A track axle on our rescue robot runs in a ball bearing, 40 × 62 × 12 mm, that lies flush in the face of its housing. We need something to keep the outer ring in its seat when the robot slides sideways against a kerb: take 600 N along the axle.

From the axle's centre: the housing's face is 80 mm across and takes three M3 screws on a 73 mm circle, evenly spaced. The bearing's inner ring turns, and is 48 mm across. A wheel hub of 54 mm turns with it, and on some axles it begins only 1 mm above the housing's face. The wheel's web leaves 14 mm of height further out, inside a rim of 112 mm. Dust and damp get in here. Eight a year.

The part has to press on a 62 mm ring without touching a 54 mm hub that turns beside it. A flat washer with a 57 mm bore does both: it overlaps the ring by 2.5 mm and clears the hub by 1.5 mm all round.

I laser-cut it from 1.5 mm stainless 304, which needs no coating in the damp. The outside matches the housing at 80 mm, and three 3.4 mm holes sit on the 73 mm circle.

The 600 N acts about 3.9 mm inside the edge of the screws' heads. If only a 20 mm strip beside each screw resists, the stress is 600 × 3.9 / (3 × 20 × 1.5² / 6) = 104 MPa, half the steel's yield of about 205. Tumbling takes off the burrs, so it lies flat on the ring.

The part in FreeCAD (millimetres):

```python
"""Bearing keeper. Holds a track axle's bearing in its seat against side loads; Z = 0 on the housing's face."""

from math import cos, radians, sin
import FreeCAD as App
import Part
from FreeCAD import Vector

CLEARANCE = {2: 2.4, 2.5: 2.9, 3: 3.4, 4: 4.5, 5: 5.5, 6: 6.6}
KEEPER_D, KEEPER_BORE, KEEPER_PCD, KEEPER_THICK = 80, 57, 73, 1.5


def cleared(d, point, depth):
    return Part.makeCylinder(CLEARANCE[d] / 2, depth, point, Vector(0, 0, -1))


def circle_of(pcd, count, start=0):
    return [(pcd / 2 * cos(a), pcd / 2 * sin(a)) for a in (radians(start + 360 * k / count) for k in range(count))]


def on_top(z, points):
    """Locations on a face that looks up."""
    return [Vector(x, y, z) for x, y in points]


keeper = Part.makeCylinder(KEEPER_D / 2, KEEPER_THICK)
bore = Part.makeCylinder(KEEPER_BORE / 2, KEEPER_THICK + 2, Vector(0, 0, -1))
holes = [cleared(3, point, KEEPER_THICK + 2) for point in on_top(KEEPER_THICK + 1, circle_of(KEEPER_PCD, 3))]

result = keeper.cut([bore] + holes)
Part.show(result)
```
